This hub joins a welding turntable's faceplate to its reducer and carries up to 400 A of return current into the plate, but none into the reducer.

Heights start at the reducer carrier's end face, 176 mm across. Over it fits a laminate cup, 179.88 mm outside, with a 3 mm floor and a 3 mm rim down the carrier's side. Eight M12 thread into the carrier on a 140 mm circle, in insulating bushes of 14.8 mm with 26 mm collars. A steel flange of the carrier, 72 mm across, stands 3.8 mm up through the cup. The reducer's case, 222 mm across, stands still round the carrier and ends at -5 mm. The current comes up the middle on a 24 mm spindle with an M16 end; its shoulder is at 7 mm.

The faceplate has a 60 mm centre bore, twelve M12 screws on a 294 mm circle, and 26 mm pockets, 11 mm deep, over the carrier's screws. Keep its underside below 25 mm. Tilted upright, the work loads the hub with 410 N m; peak turning torque is 1,200 N m. 300 a year.

Current has to cross from spindle to plate, so the hub is bare S355, oiled and not painted. It is plasma-cut from 30 mm plate and milled from both sides to 22 mm.

A 180 mm recess, 6 mm deep, fits over the laminate cup, which both centres and insulates the hub. Inside it a relief of 80 mm keeps 4 mm of air round the carrier's flange and 3 mm over it. The hub's underside, at -3 mm, turns 2 mm clear of the reducer's case.

The eight carrier screws stand in 30 mm counterbores, 2 mm clear of the bushes' collars. A 7 mm web with 15 mm holes remains under them. The worst screw takes 4 × 410 / (8 × 0.14) = 1.5 kN from the work.

The disc is 324 mm across, for twelve M12 threads on the 294 mm circle. There the torque is 1,200 / 0.147 = 8.2 kN, or 0.7 kN a screw. A boss 3 mm high centres the faceplate. The M16 thread runs up through it and so gets 15 mm of length.

CAD program (CadQuery, mm):

```python
"""Table hub. z = 0 is its underside, 3 mm below the carrier's end face; +z points to the faceplate."""

import cadquery as cq

PLAY = 0.06
LEAD = 0.5  # lead-in of bores and pilots
LAMINATE_T, BUSH_HOLE = 3, 15  # plates and screw bushes that keep the welding current off the frames

TUBE_FLANGE = 72
HUB_PILOT = 3
TABLE_BORE = 60
HUB_D = 324
HUB_T = 22
SLOTS = 6
SPINDLE_D = 16
CUP_D, CUP_H, HUB_WEB, SPINDLE_SEAT = 180, HUB_PILOT + LAMINATE_T, 7, 10  # a laminate cup lies between carrier and hub
HUB_BOLT_CIRCLE, HUB_BOLT_COUNT = 140, 8
TABLE_BOLT_CIRCLE, TABLE_BOLT_D = 294, 12

underside = cq.Workplane("XY")
top = cq.Workplane("XY", origin=(0, 0, HUB_T))

pilot = top.circle(TABLE_BORE / 2 - PLAY / 2).extrude(3).faces(">Z").edges().chamfer(LEAD)
hub = underside.circle(HUB_D / 2).extrude(HUB_T).union(pilot)

# the cup's seat, with its lead-in, and the recess over the tube flange
hub = hub.copyWorkplane(underside).circle(CUP_D / 2).cutBlind(CUP_H)
hub = hub.faces("<Z").edges(cq.selectors.RadiusNthSelector(0)).chamfer(LEAD)
hub = hub.copyWorkplane(underside).circle((TUBE_FLANGE + 8) / 2).cutBlind(SPINDLE_SEAT)

# hub bolts, in bushes
hub = (
    hub.copyWorkplane(top)
    .polarArray(HUB_BOLT_CIRCLE / 2, 0, 360, HUB_BOLT_COUNT)
    .cboreHole(BUSH_HOLE, 30, HUB_T - CUP_H - HUB_WEB)
)

# table bolts, tapped through
for start in (20, 40):
    hub = (
        hub.copyWorkplane(top)
        .polarArray(TABLE_BOLT_CIRCLE / 2, start, 360, SLOTS)
        .hole(TABLE_BOLT_D)
    )

# spindle thread
hub = hub.copyWorkplane(top.workplane(offset=3)).hole(SPINDLE_D)

result = hub
```
